Two rotor blades of a model helicopter sit in grips that swivel to change pitch, and one part through the rotor hub carries both. All positions are from its middle and the same on each side. Rubber rings in the hub hold it from 6 to 10 mm, with a 3.85 mm bore that stretches over it. Each grip has ball bearings of 4 mm bore at 11 to 14 mm and 18.5 to 21.5 mm, then a thrust bearing, also of 4 mm bore, whose outer face is at 25.5 mm. That face must be held against the blade's pull of 470 N at 3,000 rpm without squeezing the bearings. Beyond it the grip leaves a space 8 mm across, open to a tool from outside. Production takes 5,000 a year, before the spares that pilots fit after a crash.

The two blades pull against each other, so a single rod takes both loads in plain tension and the rubber sees none of it. The bearings fix the diameter: the rod is ground to 3.99 mm to slide through their 4 mm bores.

It is 51 mm long, which puts its ends level with the thrust bearings' outer faces. A washer and an M2.5 screw at each end then tighten against the rod itself and not against the bearings. The threads are 7 mm deep, enough for a 6 mm screw. Around them 7.6 mm² of steel remains, so 470 N gives 62 MPa; the screw's thread sees 139 MPa.

Alloy steel 42CrMo4 has strength to spare for this as supplied, so the rod is cut, tapped and ground with no hardening afterwards. The steel is left bare and needs oil against rust. A 0.2 mm chamfer leads each end through rubber and bearings.

CAD program (CadQuery, mm):

```python
"""Feathering shaft."""

import cadquery as cq

PITCH = {1.4: 0.3, 2: 0.4, 2.5: 0.45, 3: 0.5}
FEATHER_D = 4
FEATHER_L = 51


def tapped(body, size, mouth, depth, spare=3):
    """A blind thread, and the core hole that goes spare pitches further."""
    return (
        body.faces(mouth).workplane()
        .hole(size - PITCH[size], depth + spare * PITCH[size])
        .faces(mouth).workplane()
        .hole(size, depth)
    )


shaft = (
    cq.Workplane("XY")
    .circle((FEATHER_D - 0.01) / 2)
    .extrude(FEATHER_L / 2, both=True)
    .faces("|Z").edges().chamfer(0.2)
)
for side in (">Z", "<Z"):
    shaft = tapped(shaft, 2.5, side, 7)

result = shaft
```
